Liquid cleaner has to leave a lift-off motor unit and drop into the wash water below. Design the outlet.

Datum: the underside of the unit's floor, 2.7 mm thick, glass-filled PBT, with a 4 mm hole.
- Above: a silicone tube of 2.7 mm bore is pushed on by hand.
- Below: an open cup, 34 mm across, whose rim is at −4 mm and floor at −18 mm. The hole lies 8 mm off the cup's middle. The unit is lifted straight up out of it.
- A water outlet, 8.8 mm across, hangs beside it, 10.8 mm between centres.
- Flow: 20 ml/min in doses of a few millilitres. Drops should fall into the cup and not creep along the floor.
- No tools to fit it, 30,000 a year.

The part must grip a hole, hold a tube and shed drops, all at a few millimetres' size. A polypropylene moulding stands the cleaner and is soft enough to press into the stiffer floor.

The shank is 3.9 mm in the 4 mm hole and carries three crush ribs, 0.4 mm wide, that reach 4.09 mm, so it holds by 0.045 mm a side. It is pushed up from below until a collar 6.8 mm across meets the floor, so a pull from the tube only seats it harder. The collar leaves 3 mm to the water outlet.

A full round shank of 4.09 mm would go in too hard for bare hands. Squeezed by 2.2%, the polypropylene would bear with some 25 MPa on the hole's 34 mm², and at a friction of 0.2 that takes 170 N, where a thumb on the 3 mm tip gives perhaps 50 N. The ribs touch on 3.2 mm² and yield at about 40 MPa, so they go in with some 26 N. Their tops slope, to lead them into the hole. A finger under the tip then backs the part while the tube is pushed on.

Above the floor a stub 3.2 mm across, tapering to 3 mm, stretches the 2.7 mm tube. Below, a cone narrows to 3 mm at −9 mm. That is 5 mm under the cup's rim and 9 mm above its floor, so drops form at the tip, inside the cup, and nothing hooks when the unit is lifted.

The bore is 1.2 mm at the tip and 1.4 mm at the top. At 20 ml/min the cleaner leaves at 333 mm³/s over 1.13 mm², or 0.3 m/s, a gentle stream.

CAD program (CadQuery, mm):

```python
"""Cleaner nozzle. Pressed up through the tray's floor, whose underside is z = 0."""

import math
import cadquery as cq

PRESS = 0.045  # interference a side in moulded press fits
TRAY_T = 2.7

nozzle = (
    cq.Workplane("YZ")
    .polyline([(0.6, -9), (1.5, -9), (2.2, -1.5), (3.4, -1.5), (3.4, 0), (1.95, 0), (1.95, TRAY_T), (1.58, TRAY_T + 0.5), (1.5, 10), (0.7, 10)])
    .close()
    .revolve(360, (0, 0), (0, 1))
)

# Three crush ribs, 0.4 wide, grip the hole; their sloped tops lead them in
rib = (
    cq.Workplane("XZ")
    .polyline([(1.5, -0.5), (2 + PRESS, -0.5), (2 + PRESS, TRAY_T), (1.5, TRAY_T + 1)])
    .close()
    .revolve(math.degrees(0.4 / (2 + PRESS)), (0, 0), (0, 1))
)
for k in range(3):
    nozzle = nozzle.union(rib.rotate((0, 0, 0), (0, 0, 1), 120 * k))

result = nozzle
```
